This part joins two bought actuators at the wrist of a subsea manipulator. A pair is used, one on each side, 90 mm apart; 24 a year.

Work from the first actuator's axis. Its flange is 76 mm across, with six M8 threads on a 54 mm circle starting at 30 degrees, and pilot holes for two 8 mm dowels at x = 29 and x = -29, to be reamed through plate and flange together. The second actuator is a block 90 mm wide that runs from x = 70 to x = 146. Each side of it has four M8 threads, at x = 88 and 126, y = ±27. A 0.5 mm shim lies under the first flange's side of the joint. All screws are 25 mm long.

The first actuator can stall at 740 N m about its axis, shared by the pair. Beyond x = 146 a disc turns, so stay clear of it. Seawater, and as light as is sensible.

Both joints lie in one plane, so a flat plate is enough: 12 mm 6061-T6, laser-cut with its dowel holes left at 7.7 mm, then hard anodised. Once the plate is screwed to the flange, these holes are reamed through both to the 8 mm that the program draws. Reamed earlier, they would be closed by the hard coat, by about 0.05 mm, and would not line up with the flange's. Reaming leaves bare aluminium in the holes, so the dowels are pressed in with sealing compound, which keeps the seawater out.

The outline is a 42 mm radius round the first axis that runs straight on at 84 mm wide. It ends at x = 144 with 12 mm corners, 2 mm short of the block's end and clear of the turning disc.

One plate takes 370 N m in its own plane. Between the joints its section modulus is 12 × 84² / 6 = 14,100 mm³, so the stress is 26 MPa. Thickness is set by the dowels instead: 370 N m over 58 mm puts 6.4 kN on each, which is 66 MPa on the hole.

It also suits the screws. Of their 25 mm, 13 mm go on into shim and actuator, or straight into the block. The screw holes are 9 mm, so only the dowels locate the plate.

CAD program (build123d, mm):

```python
"""Wrist yoke."""

import math
from build123d import *

def ring_of(radius, count, start=0):
    """Points evenly spaced on a circle."""
    turns = [math.radians(start + 360 * k / count) for k in range(count)]
    return [(radius * math.cos(t), radius * math.sin(t)) for t in turns]


def spread(pattern, *sites):
    """A hole pattern repeated at each site (x, y) or (x, y, angle)."""
    points = []
    for x, y, *angle in sites:
        t = math.radians(sum(angle))
        points += [(x + u * math.cos(t) - v * math.sin(t), y + u * math.sin(t) + v * math.cos(t)) for u, v in pattern]
    return points


CENTRE = [(0, 0)]
CLEAR = {4: 4.5, 6: 6.6, 8: 9, 10: 11, 12: 13.5, 16: 17.5, 20: 22}
WRIST_T = 12
WRIST_HOLES = ring_of(27, 6, 30)
WRIST_DOWELS = ring_of(29, 2)
ROLL_X = 70
ROLL_LONG = 76
ROLL_SIDE_HOLES = [(x, y) for x in (18, 56) for y in (-27, 27)]


def disc(d, z0, z1, at=CENTRE, on=Plane.XY, mode=Mode.ADD):
    """Round bosses from z0 to z1 along the normal of a plane."""
    with BuildSketch(on.offset(z0)) as circles:
        with Locations(*at):
            Circle(d / 2)
    extrude(circles.sketch, z1 - z0, dir=on.z_dir, mode=mode)


def holes(d, z0, z1, at=CENTRE, on=Plane.XY):
    disc(d, z0, z1, at, on, Mode.SUBTRACT)


def contour(*nodes):
    """A face whose edge runs anticlockwise round circles (x, y, r) on their tangents; a negative r is a hollow."""
    runs = []
    for (x0, y0, r0), (x1, y1, r1) in zip(nodes, nodes[1:] + nodes[:1]):
        heading = math.atan2(y1 - y0, x1 - x0) - math.asin((r1 - r0) / math.hypot(x1 - x0, y1 - y0))
        out = Vector(math.sin(heading), -math.cos(heading))
        runs.append((Vector(x0, y0) + out * r0, Vector(x1, y1) + out * r1, r1))
    edges = []
    for (start, end, radius), (following, _, _) in zip(runs, runs[1:] + runs[:1]):
        edges.append(Edge.make_line(start, end))
        if radius:
            edges.append(Edge.make_tangent_arc(end, (end - start).normalized(), following))
    return Face(Wire(edges))


def plate(face, z0, z1, on=Plane.XY, mode=Mode.ADD):
    extrude(on.offset(z0) * face, z1 - z0, dir=on.z_dir, mode=mode)


end = ROLL_X + ROLL_LONG - 14
with BuildPart() as yoke:
    plate(contour((0, 0, 42), (end, -30, 12), (end, 30, 12)), 0, WRIST_T)
    holes(CLEAR[8], 0, WRIST_T, WRIST_HOLES + spread(ROLL_SIDE_HOLES, (ROLL_X, 0)))
    holes(8, 0, WRIST_T, WRIST_DOWELS)

result = yoke.part
```
